We need 300 a year of an upright that guides one side of a wafer robot's lift, carries its air cylinder and feeds it at up to 0.7 MPa. From the 10 mm guide rod's axis and the foot's top, with x outward and y rearward, the cylinder's face is at x -18, with 2 mm air holes at y -3, height 8 (up) and y 2, height 39 (down), and M3 screws at y -13.8, heights 21 and 32, and y 12.5, heights 12 and 45; M5 speed controllers sit outside at height 39, y -20 (up) and 20 (down); the foot has 4.5 mm holes at (0, ±22) and 3 mm dowels at (9, ±14); and covers lie at y ±33.5, with screw holes at x 12.5, heights 9 and 48. The ball bush, 19 × 55 mm, brings 8.5 N·m, the lift plate comes down to height 67, and two 3 mm switch leads must pass outward behind the front cover.

This column is guide, cylinder bracket and air manifold in one, so no pipes run inside the lift. It is milled from 6061-T6 and anodised black.

- **Bush:** a 19 mm bore with a shoulder 8.5 mm above the foot and a circlip groove at the top.
- **Down air:** the rear port meets a cross hole at its own height, which leads to the cylinder's upper feed.
- **Up air:** the front port is 31 mm higher than its feed. A riser drilled from below joins them, and an O-ring seals its open end on the foot.
- **Passages:** the cross holes are 2.5 mm and stay 2.75 mm from the bush's bore. Their mouths are threaded M3 for plugs, sunk 6 mm so that nothing stands against the covers.
- **Cylinder face:** each feed has a 6 × 0.75 mm seat for an O-ring, and four M3 threads hold the cylinder.
- **Foot joint:** two M4 threads, a reamed dowel hole, and a slot for the second dowel that takes up the error in their distance.
- **Leads:** a notch 8.5 mm deep and 4 high passes both side by side.

The model, in CadQuery:

```python
"""Right column."""

import cadquery as cq

UP = (0, 0, 1)
DOWN = (0, 0, -1)
RIGHT = (1, 0, 0)
LEFT = (-1, 0, 0)
SIDES = (-1, 1)
PITCH = {2: 0.4, 2.5: 0.45, 3: 0.5, 4: 0.7, 5: 0.8}
COUNTERBORE = {2.5: 5, 3: 6, 4: 8, 5: 9.5}
DOWEL_D = 3
DOWEL_HOLE = 6
DOWEL_SLOT = (4, 3.03)  # the second dowel of a pair slips into this slot
EDGE = 0.4  # broken edges
FOOT_D = 67
COLUMN_H = 66
GUIDE_X = 34
COLUMN_OUT = 16
COLUMN_SCREW_Y, COLUMN_DOWEL = 22, (9, 14)
BUSH_D, BUSH_L, BUSH_Z = 19, 55, 8.5  # LM10LUU ball bush, greased, with a wiper at each end
GUIDE_CLEAR = 14
CLIP_GROOVE = {8: 0.9, 19: 1.1}
CLIP_SEAT = {8: 8.4, 19: 20}
LIFT_PORT_Y, LIFT_PORT_Z = 20, 39  # M5 air ports
GALLERY_D, FEED_D, GALLERY_X = 3.3, 2.5, -13.5
PLUG_SINK, PLUG_THREAD = 6, 4.5  # M3 plugs on sealing washers
PORT_SEAT = (6, 0.75)
CABLE_NOTCH = (8.5, 4)
COVER_SCREWS = [(s * 46.5, z) for s in SIDES for z in (9, 48)]
CYL_W = 32
CYL_PORTS = [(-3, 8), (2, LIFT_PORT_Z)]
CYL_PORT_D = 2
CYL_SCREWS = [(-13.8, 21), (-13.8, 32), (12.5, 12), (12.5, 45)]  # y and height; inside the cylinder, the front pair passes between its bore and the grooves for its switches


def at(point, way=UP):
    """The place at point whose Z points along way."""
    return cq.Location(cq.Plane(origin=point, normal=way))


def sink(body, points, way, *steps):
    """Cuts a round hole of (diameter, depth) corners at each point, going in along way."""
    floor = [(0, steps[-1][1])] if steps[-1][0] else []
    profile = [(d / 2, z) for d, z in [(0, 0), *steps, *floor]]
    cutter = cq.Workplane("XZ").polyline(profile).close().revolve(360, (0, 0, 0), (0, 1, 0)).val()
    for point in points:
        body = body.cut(cq.Workplane(obj=cutter.moved(at(point, way))))
    return body


def bore(body, points, way, d, depth):
    return sink(body, points, way, (d, 0), (d, depth))


def socket(body, points, way, d, depth):
    """A bore with a lead-in, for a bearing, a bush or a spigot."""
    return sink(body, points, way, (d + 2 * EDGE, 0), (d, EDGE), (d, depth))


def drill(body, points, way, d, depth):
    return sink(body, points, way, (d, 0), (d, depth), (0, depth + 0.3 * d))


def tap(body, points, way, m, depth):
    """A blind thread, drilled three pitches deeper."""
    core, deep = m - PITCH[m], depth + 3 * PITCH[m]
    return sink(body, points, way, (m, 0), (m, depth), (core, depth), (core, deep), (0, deep + 0.3 * core))


def gallery(body, point, way, reach):
    """An air passage to a cross hole at the depth reach; its sunk mouth is tapped for a plug."""
    threaded, length = PLUG_SINK + PLUG_THREAD, reach + 1.5
    return sink(body, [point], way, (COUNTERBORE[3], 0), (COUNTERBORE[3], PLUG_SINK), (3, PLUG_SINK), (3, threaded), (FEED_D, threaded), (FEED_D, length), (0, length + 0.3 * FEED_D))


def dowel_seats(body, points, depth):
    """For a pair of dowels: a reamed hole, and a slot that points at it and takes up the error in their distance."""
    hole, slot = points
    body = drill(body, [hole], UP, DOWEL_D, depth)
    return body.cut(cq.Workplane("XY", origin=slot).slot2D(*DOWEL_SLOT, angle=90).extrude(depth))


inner = GUIDE_X - CYL_W / 2
ports = [(COLUMN_OUT, s * LIFT_PORT_Y, LIFT_PORT_Z) for s in SIDES]
feeds = [(-inner, y, z) for y, z in CYL_PORTS]
riser = [(GALLERY_X, -LIFT_PORT_Y, 0)]

# A column with the seat of its ball bush
column = (
    cq.Workplane("XY", origin=((COLUMN_OUT - inner) / 2, 0, 0))
    .box(COLUMN_OUT + inner, FOOT_D, COLUMN_H, centered=(True, True, False))
    .edges("|Z")
    .chamfer(EDGE)
)
column = bore(column, [(0, 0, 0)], UP, GUIDE_CLEAR, BUSH_Z)
column = socket(column, [(0, 0, COLUMN_H)], DOWN, BUSH_D, COLUMN_H - BUSH_Z)
column = column.cut(
    cq.Workplane("XY", origin=(0, 0, BUSH_Z + BUSH_L))
    .circle(CLIP_SEAT[BUSH_D] / 2)
    .extrude(CLIP_GROOVE[BUSH_D])
)
column = dowel_seats(column, [(COLUMN_DOWEL[0], s * COLUMN_DOWEL[1], 0) for s in SIDES], DOWEL_HOLE)
for s in SIDES:
    column = tap(column, [(0, s * COLUMN_SCREW_Y, 0)], UP, 4, 10)
    column = tap(column, [(x - GUIDE_X, s * FOOT_D / 2, z) for x, z in COVER_SCREWS if x > 0], (0, -s, 0), 3, 6)

column = tap(column, ports, LEFT, 5, 6)
# Galleries: the front port leads under the piston, the rear port over it
column = drill(column, ports, LEFT, GALLERY_D, COLUMN_OUT - GALLERY_X + 1)
column = drill(column, riser, UP, GALLERY_D, LIFT_PORT_Z - 0.5)
column = bore(column, riser, UP, *PORT_SEAT)
for s, (y, z) in zip(SIDES, CYL_PORTS):
    column = gallery(column, (GALLERY_X, s * FOOT_D / 2, z), (0, -s, 0), FOOT_D / 2 - s * y)
column = bore(column, feeds, RIGHT, CYL_PORT_D, inner + GALLERY_X)
column = bore(column, feeds, RIGHT, *PORT_SEAT)
column = tap(column, [(-inner, y, z) for y, z in CYL_SCREWS], RIGHT, 3, 9)
column = column.cut(
    cq.Workplane("XY", origin=(-inner, -FOOT_D / 2, 0))
    .box(inner + COLUMN_OUT, *CABLE_NOTCH, centered=False)
)  # the switch leads leave here

result = column
```
